- Four of these connect the push rod of an underwater gripper to its two jaws, a pair to each jaw.
- Pin centres: 27 mm apart; both pins are 4 mm thick.
- The link swings on the rod's pin. The jaw's pin must stay fixed in the link and turn in the jaw.
- Load: up to 430 N along the link, when the rod pushes with 900 N and the jaws are shut.
- Room: links lie in layers 2.1 mm apart, beside the rod's flat end. With the jaws open, a wall stands 7.9 mm behind the centre of the rod's pin. A step in the jaw stands 5 mm from the centre of the jaw's pin.
- Sea water and sand, no grease.
- Eight a year.

A flat strip with two holes is enough, laser cut from 2 mm stainless 316. That thickness leaves 0.1 mm between layers.

Both ends are round with a 4.5 mm radius, so the link swings clear of the wall by 3.4 mm and of the jaw's step by 5 − 4.5 = 0.5 mm. Beside the hole 9 − 4.05 = 4.95 mm of width remains. At 430 N that gives 430 / (4.95 × 2) = 43 MPa, and the pin presses with 430 / (4 × 2) = 54 MPa. Both are low for this steel.

The two holes differ on purpose. The rod's end is drilled and reamed to 4.05 mm and runs on its pin. The jaw's end is drilled and reamed too, as a laser is too coarse for a press fit, but to 3.98 mm, so the pin presses in and stays, and no clip is needed between the layers. Tumbling takes off the burrs, and passivating helps the cut edges in the sea.

The model, in CadQuery:

```python
"""Link."""

import cadquery as cq

TIGHT = 0.02  # comes off the hole of a pressed pin, bush or bearing
LINK_L = 27
LINK_T = 2
LINK_R = 4.5
LINK_PIN = 4

link = (
    cq.Workplane("XY")
    .center(LINK_L / 2, 0)
    .slot2D(LINK_L + 2 * LINK_R, 2 * LINK_R)
    .extrude(LINK_T)
)
bores = (
    cq.Workplane("XY")
    .circle((LINK_PIN + 0.05) / 2)  # runs on the rod's cross pin
    .extrude(LINK_T)
    .moveTo(LINK_L, 0)
    .circle((LINK_PIN - TIGHT) / 2)
    .extrude(LINK_T)
)

result = link.cut(bores)
```
